Users change a roll of supplies and reach pumps through a square opening in each side cover of an analyzer. This part closes the opening and comes off by hand, without tools.

- Datum: the centre of the opening, which is 400 mm square with corners of 20 mm radius.
- A frame lies behind, 3 mm below the cover's outer surface. It supports the part along a 12 mm wide border, which is wider at the corners, where its inner edge is rounded to 60 mm radius.
- Four magnets, 8 mm across, are flush with the frame's face, 186 mm to each side of the centre and 186 mm above and below it.
- One side also needs a small magnet bonded to the part's back, to work a safety switch.
- It mustn't stand out past the cover.
- Wiped with disinfectant; white, like the cover.
- Quantity: 600 a year.

If the closure itself is magnetic, it needs no catch plates, so I make it from 1.5 mm mild steel, laser cut and powder coated. Aluminium would be lighter but would need steel pieces bonded on at four corners.

The sheet measures 398 mm square with 19 mm corners, 1 mm smaller than the opening all round. It weighs about 1.85 kg. The opening's lower edge carries that weight, and the magnets only hold the sheet back against the frame. It lies 1.5 mm below the cover's surface.

A finger slot of 80 x 18 mm sits 156 mm below the centre. There it clears the frame's border, so fingers can hook in behind the sheet. Pulling near the lower edge tips the two lower magnets off first, which takes less force than lifting all four at once. The sheet stays flat, with no bends.

The model, in CadQuery:

```python
"""Hatch."""

import cadquery as cq

SHEET = 1.5  # thickness
HATCH_SIZE = (400, 400)

result = (
    cq.Workplane("XY")
    .box(HATCH_SIZE[0] - 2, HATCH_SIZE[1] - 2, SHEET, centered=(True, True, False))
    .edges("|Z")
    .fillet(19)
)

# finger slot
finger_slot = (
    cq.Workplane("XY")
    .center(0, 44 - HATCH_SIZE[1] / 2)
    .slot2D(80, 18)
    .extrude(SHEET)
)
result = result.cut(finger_slot)
```
